The rear end of a sliding vacuum shaft runs on three rollers in a honed tube, bore 32.2. Design the block that holds them; we make 12 a year.

Distances run rearward from its front face. A distance tube, 18 across, presses on that face, and a rod of 11.95 enters by 7. An M6 screw with a 12 mm washer clamps the block from behind. The washer also traps a plastic bumper's lip, 1.9 thick with a 10.2 bore, but must tighten on metal; the bumper is 18 across.

The rollers are 11 across and 3 wide, with a 0.5 shim each side, one at the top and two below at 120°. The lower two turn on 3 x 14 pins. The top one has an adjustable axle, 14 long: head 3.98, tail 2.38, middle offset 0.25, locked by an M3 x 6 set screw that must be reached from behind. Allow 20 N per roller. The tube should be left with 0.04 play.

The block is a 30 mm turned cylinder, 25 long, in 304L for vacuum. It clears the tube by 1.1 all round, so only the rollers touch.

The lower pins sit 10.6 from the axis, which puts an 11 mm roller exactly on the 32.2 bore. The top roller's nominal place is 0.04 further in, for the play asked. All three lie 16 from the front. Their pockets are sunk with a 28 mm keyseat cutter, 4.1 wide: roller, two shims and 0.1. Round pockets are deep only at the roller, so 1.3 of wall remains to the screw's hole and about 0.9 to the pilot bore in front.

The top axle's hole is stepped, 4 then 2.4, with a 5 mm access bore for a screwdriver. The locking thread comes in from the rear face.

A boss 10 across and 2 high stands through the bumper's 1.9 lip, so the washer tightens on steel.

CAD program (OpenSCAD, mm):

```openscad
// Rear support. Its front face is at z = 0, z runs rearward, and the top is toward +y.

$fn = 96;
eps = 0.01;

WIDE_EDGE = 1;
DOWEL_PRESS = 0.02;
PILOT_PLAY = 0.02;
TUBE_BORE = 32.2;  // drawn tube, honed for the rear rollers
GUIDE_BEARING_WIDTH = 3;  // 683
AXLE_D = 3;
SHORT_AXLE_L = 14;
SPOT_D = 4;
ROLLER_GAP = 0.5;  // between a roller and the floor of its pocket
RACE_SHIM_T = 0.5;
ROLLER_END_PLAY = 0.1;
ROLLER_SLOT = GUIDE_BEARING_WIDTH + 2 * RACE_SHIM_T + ROLLER_END_PLAY;
SUPPORT_D = 30;
SUPPORT_L = 25;
SUPPORT_PILOT = 8;
SUPPORT_SCREW_CLEAR = 6.6;  // M6
REAR_ROLLER_AT = 16;
REAR_POCKET_D = 28;  // of the keyseat cutter that sinks the rollers' pockets
TYRE_D = 11;
REAR_AXLE_R = (TUBE_BORE - TYRE_D) / 2;
BOSS_D = 10;  // under the support screw's washer
BOSS_L = 2;
TRACK_PLAY = 0.04;  // as set, at the tube's tightest place
THROW = 0.25;
ECCENTRIC_HEAD = 4;  // its holes in the support
ECCENTRIC_TAIL = 2.4;
ECCENTRIC_SPOT = 5;
LOCK_SCREW_D = 3;
LOCK_SCREW_AT = 4.7;
LOCK_SCREW_TIP = (ECCENTRIC_HEAD - PILOT_PLAY) / 2;  // where its tip bears
LOCK_DEPTH = SUPPORT_L - (REAR_ROLLER_AT + THROW + LOCK_SCREW_TIP);
BACKBONE_D = 12;

// The middle of a roller's axle: x outward from the block's axis, z along the axle.
module axle(angle, radius, along) {
    rotate(angle) translate([radius, 0, along]) rotate([90, 0, 0]) children();
}

module top_roller() {
    axle(90, REAR_AXLE_R - TRACK_PLAY, REAR_ROLLER_AT) children();
}

module lower_rollers() {
    for (a = [210, 330])
        axle(a, REAR_AXLE_R, REAR_ROLLER_AT) children();
}

// In the middle of its range.
module eccentric() {
    top_roller() translate([0, THROW, 0]) children();
}

// Down from the origin, open at the top.
module drill(diameter, depth) {
    translate([0, 0, -depth]) cylinder(d = diameter, h = depth + eps);
}

// A reamed cross hole about the middle of its pin, with a spot face where the pin goes in.
module axle_hole(length) {
    cylinder(d = AXLE_D - DOWEL_PRESS, h = 2 * length, center = true);
    translate([0, 0, length / 2]) cylinder(d = SPOT_D, h = length / 2 + eps);
}

module roller_pocket() {
    translate([(REAR_POCKET_D - TYRE_D) / 2 - ROLLER_GAP, 0, 0])
        cylinder(d = REAR_POCKET_D, h = ROLLER_SLOT, center = true);
}

// The chamfered body with its boss.
module blank() {
    r = SUPPORT_D / 2;
    rotate_extrude()
        polygon([
            [0, 0],
            [r - WIDE_EDGE, 0],
            [r, WIDE_EDGE],
            [r, SUPPORT_L - WIDE_EDGE],
            [r - WIDE_EDGE, SUPPORT_L],
            [BOSS_D / 2, SUPPORT_L],
            [BOSS_D / 2, SUPPORT_L + BOSS_L],
            [0, SUPPORT_L + BOSS_L]
        ]);
}

module support() {
    difference() {
        blank();
        rotate([180, 0, 0]) {
            drill(BACKBONE_D, SUPPORT_PILOT);
            drill(SUPPORT_SCREW_CLEAR, SUPPORT_L + BOSS_L + eps);
        }
        top_roller() roller_pocket();
        lower_rollers() roller_pocket();
        lower_rollers() axle_hole(SHORT_AXLE_L);
        eccentric() {
            translate([0, 0, SUPPORT_D / 2]) {
                drill(ECCENTRIC_SPOT, (SUPPORT_D - SHORT_AXLE_L) / 2);
                drill(ECCENTRIC_HEAD, SUPPORT_D / 2);
                drill(ECCENTRIC_TAIL, SUPPORT_D);
            }
            translate([0, LOCK_SCREW_TIP + LOCK_DEPTH, LOCK_SCREW_AT])
                rotate([-90, 0, 0])
                    drill(LOCK_SCREW_D, LOCK_DEPTH + ECCENTRIC_HEAD / 2);
        }
    }
}

support();
```
